Inside a drive wheel, this gear takes the motor's torque, 9.5 N m at peak and about 570 rpm, from an aluminium rotor and gives it to three planets. The planets have 42 teeth of module 1, sit 33 mm from the axis inside a ring of 108 teeth, and reach from 26.5 to 34 mm along the axis; the rotor offers a 21 mm bore from 21 to 26 mm, with a bearing's face at 21 mm. A standing 15 mm axle passes through the middle, a fixed plate begins at 34.5 mm, the gears run in grease, and 600 are needed a year.

The centre distance sets the teeth: 2 × 33 − 42 = 24, which gives 108 / 24 = 4.5 to the ring. At peak each planet takes 9.5 / 0.012 / 3 = 264 N. Over the 7.5 mm of shared face, with a form factor of 0.34, that is about 104 MPa at the root, and 16MnCr5 with hardened flanks leaves ample reserve for uneven sharing.

The teeth run from 26 to 34 mm, so they cover the planets and stay 0.5 mm off the plate. Behind them a 21.05 mm spigot presses into the rotor; it is knurled, since a smooth press in aluminium is a poor way to carry torque. The spigot is smaller than the 21.5 mm root circle, so the hob runs out freely over it. It ends 0.3 mm before the bearing. The 15.6 mm bore clears the standing axle by 0.3 mm all round.

The model, in CadQuery:

```python
"""Sun gear. The spigot has a straight knurl, 21.05 over its crests; it is drawn smooth."""

import math
import cadquery as cq

MODULE = 1
SUN_TEETH = 24
BACKLASH = 0.08
GEAR_FROM, GEAR_TO = 26, 34
SPIGOT_D, SPIGOT_FROM = 21.05, 21.3
BORE_D = 15.6
EDGE = 0.2  # lead-in on turned edges


def tooth_corners(teeth, high, deep, thinner):
    """One involute flank of 20 degrees, root to tip, as (radius, angle from the tooth's middle)."""
    pitch = MODULE * teeth / 2
    base, tip, root = pitch * math.cos(math.radians(20)), pitch + high * MODULE, pitch - deep * MODULE

    def involute(r):
        a = math.acos(min(base / r, 1))
        return math.tan(a) - a

    half = (math.pi * MODULE / 2 - thinner) / (2 * pitch) + involute(pitch)
    return [(r, half - involute(r)) for r in (root, base, (base + tip) / 2, tip)]


def gear(teeth, z0, z1, high=1, deep=1.25, thinner=BACKLASH):
    flank = tooth_corners(teeth, high, deep, thinner)

    def spot(r, a):
        return (r * math.cos(a), r * math.sin(a))

    outline = cq.Workplane("XY", origin=(0, 0, z0))
    for k in range(teeth):
        middle = 2 * math.pi * k / teeth
        up, down = ([spot(r, middle + way * a) for r, a in flank] for way in (-1, 1))
        outline = outline.lineTo(*up[0]) if k else outline.moveTo(*up[0])
        outline = (
            outline.lineTo(*up[1])
            .threePointArc(up[2], up[3])
            .lineTo(*down[3])
            .threePointArc(down[2], down[1])
            .lineTo(*down[0])
        )
    return outline.close().extrude(z1 - z0)


spigot_r, bore_r = SPIGOT_D / 2, BORE_D / 2
tip_r = MODULE * (SUN_TEETH + 2) / 2

# The half section of the turned piece
turned = (
    cq.Workplane("XZ")
    .polyline([
        (spigot_r - EDGE, SPIGOT_FROM),
        (spigot_r, SPIGOT_FROM + EDGE),
        (spigot_r, GEAR_FROM),
        (tip_r - EDGE, GEAR_FROM),
        (tip_r, GEAR_FROM + EDGE),
        (tip_r, GEAR_TO - EDGE),
        (tip_r - EDGE, GEAR_TO),
        (bore_r + EDGE, GEAR_TO),
        (bore_r, GEAR_TO - EDGE),
        (bore_r, SPIGOT_FROM + EDGE),
        (bore_r + EDGE, SPIGOT_FROM),
    ])
    .close()
    .revolve(360, (0, 0, 0), (0, 1, 0))
)

spigot = (
    cq.Workplane("XY", origin=(0, 0, SPIGOT_FROM))
    .circle(spigot_r)
    .extrude(GEAR_FROM - SPIGOT_FROM)
)

result = gear(SUN_TEETH, GEAR_FROM, GEAR_TO).union(spigot).intersect(turned)
```
